Customers bolt their grippers to the last axis of our robot. An adapter is needed between the gearbox output and the standard tool face, 200 a year.

- Tool side: ISO 9409-1-125-6-M10, with an 80 mm pilot bore, six M10 on 125 mm and a 10 mm dowel hole at 30° from a screw. All angles count from that screw, anticlockwise as seen from the gearbox.
- Gearbox side: a 118 mm output that stands 8 mm out of its case, with twelve M8 threads on 100 mm, the first 15° from a tool screw. All its screws must be reached from the tool side.
- The two faces may be up to 40 mm apart. Diameter is at most 160 mm.
- Spent grease comes out of the output through a 10 mm passage at 33 mm radius and 210°. It needs a closable way out with the gripper mounted.
- An 8 mm gauge pin must enter the rim at 90°, 12 mm below the output's face.
- Torque peaks at 1,030 N m, with 120 kg hanging below.

Everything here is round or on a bolt circle, so the flange is turned from C45 bar, drilled and blackened. Steel takes the M10 threads, which customers will use often.

It is 150 mm across, 10 less than the standard's rim, since grippers centre on the pilot. The faces are 34 mm apart. A 7 mm rim centres on the gearbox output and stays 1 mm off the case. The twelve M8 screws sit in 14 mm deep counterbores, halfway in angle between the M10 threads and the dowel's place, which leaves about 7 mm of wall to each, and 2.5 mm to the pilot bore. At roughly 25 kN each and a friction of 0.15 they hold 12 × 25 kN × 0.15 × 50 mm = 2,250 N m, twice the peak.

The thickness also makes room for the grease. A hole from the gearbox side meets a cross hole that runs out through the rim, where an M14 × 1.5 thread takes a plug. It can be opened with the gripper on. The flange is bedded on the output in liquid gasket, so that no grease creeps out between the two. The gauge hole is reamed into the same rim.

The part in FreeCAD (millimetres):

```python
"""Tool flange."""

import math
import FreeCAD as App
import Part
from FreeCAD import Vector

LEAD_IN = 0.5
PLUG = 14
PITCH = {3: 0.5, 4: 0.7, 5: 0.8, 6: 1, 8: 1.25, 10: 1.5, 12: 1.75, PLUG: 1.5, 16: 2, 20: 2.5, 32: 1.5}
CORE_HOLE = {3: 2.5, 4: 3.3, 5: 4.2, 6: 5, 8: 6.8, 10: 8.5, 12: 10.2, PLUG: 12.5, 16: 14, 20: 17.5, 32: 30.5}
CLEAR = {3: 3.4, 4: 4.5, 5: 5.5, 6: 6.6, 8: 9, 10: 11, 12: 13.5, 16: 17.5, 20: 22}
SPOT = {4: 8, 5: 10, 6: 11, 8: 15, 10: 18, 12: 20, 16: 26, 20: 44}
OVERRUN = 1  # each cutter starts this far outside its face
UP, DOWN = Vector(0, 0, 1), Vector(0, 0, -1)
SOUTH = Vector(0, -1, 0)


def polar(r, angle):
    return r * math.cos(math.radians(angle)), r * math.sin(math.radians(angle))


def ring(diameter, count, first=0):
    """Points on a bolt circle."""
    return [polar(diameter / 2, first + 360 * k / count) for k in range(count)]


def level(points, z):
    """Plane points at height z."""
    return [Vector(x, y, z) for x, y in points]


def turned(profile):
    """A solid of revolution about Z from (radius, z) points."""
    points = [Vector(r, 0, z) for r, z in profile]
    face = Part.Face(Part.makePolygon(points + points[:1]))
    return Part.makeSolid(face.revolve(Vector(0, 0, 0), Vector(0, 0, 1), 360))


def tap_drill_depth(d, depth):
    return depth + 3 * PITCH[d]


def bore_solid(kind, at, along, d, depth):
    r = d / 2
    profile = [(0, -OVERRUN), (r, -OVERRUN), (r, depth)]
    if kind == "tap":
        core, deep = CORE_HOLE[d] / 2, tap_drill_depth(d, depth)
        profile += [(core, depth), (core, deep), (0, deep + 0.6 * core)]
    else:
        profile += [(0, depth + (0 if kind == "flat" else 0.6 * r))]
    solid = turned(profile)
    solid.Placement = App.Placement(at, App.Rotation(Vector(0, 0, 1), along))
    return solid


def bores(kind, points, along, d, depth):
    return [bore_solid(kind, p, along, d, depth) for p in points]


WRIST_OUTPUT, WRIST_OUTPUT_POINTS = 118, ring(100, 12, 15)  # cycloidal reducer RV-42N
TOOL_FLANGE, TOOL_FLANGE_T, TOOL_PILOT, TOOL_SCREWS = 150, 34, 80, ring(125, 6)  # face to ISO 9409-1-125-6-M10
TOOL_DOWEL = polar(62.5, 30)
TOOL_DRAIN, DRAIN_ANGLE, DRAIN_Z = 33, 210, 22  # spent grease leaves through the carrier, and a plug in the flange's rim
TOOL_ZERO = 8
FLANGE_ZERO_Z = 22


def bored_holes(points, z, way, m, head, depth):
    """Counterbored holes for ISO 4762 screws."""
    return (bores("flat", level(points, z), way, SPOT[m], head)
            + bores("drill", level(points, z + way.z * head), way, CLEAR[m], depth - head + 1))


TOOL_FLANGE_PROFILE = [(0, 8), (TOOL_PILOT / 2, 8), (TOOL_PILOT / 2, LEAD_IN), (TOOL_PILOT / 2 + LEAD_IN, 0),
                       (TOOL_FLANGE / 2 - 1, 0), (TOOL_FLANGE / 2, 1),
                       (TOOL_FLANGE / 2, TOOL_FLANGE_T + 6),
                       (TOOL_FLANGE / 2 - 1, TOOL_FLANGE_T + 7), (WRIST_OUTPUT / 2 + LEAD_IN, TOOL_FLANGE_T + 7),
                       (WRIST_OUTPUT / 2, TOOL_FLANGE_T + 6.5),
                       (WRIST_OUTPUT / 2, TOOL_FLANGE_T), (0, TOOL_FLANGE_T)]
TOOL_HEAD_Z = 14
tool_flange_holes = (bored_holes(WRIST_OUTPUT_POINTS, 0, UP, 8, TOOL_HEAD_Z, TOOL_FLANGE_T)
                     + bores("tap", level(TOOL_SCREWS, 0), UP, 10, 19)
                     + bores("ream", level([TOOL_DOWEL], 0), UP, 10, 14))
tool_zero_holes = bores("ream", [Vector(0, TOOL_FLANGE / 2, FLANGE_ZERO_Z)], SOUTH, TOOL_ZERO, 10)
tool_outlet = Vector(*polar(TOOL_FLANGE / 2, DRAIN_ANGLE), DRAIN_Z)
inward = Vector(*polar(-1, DRAIN_ANGLE), 0)
tool_drain_holes = (bores("drill", level([polar(TOOL_DRAIN, DRAIN_ANGLE)], TOOL_FLANGE_T), DOWN, 10, TOOL_FLANGE_T - DRAIN_Z + 5)
                    + bores("drill", [tool_outlet], inward, 8, TOOL_FLANGE / 2 - TOOL_DRAIN)
                    + bores("tap", [tool_outlet], inward, PLUG, 11))
holes = tool_flange_holes + tool_zero_holes + tool_drain_holes

piece = turned(TOOL_FLANGE_PROFILE)
for hole in holes:
    piece = piece.cut(hole)

result = piece.removeSplitter()
Part.show(result)
```
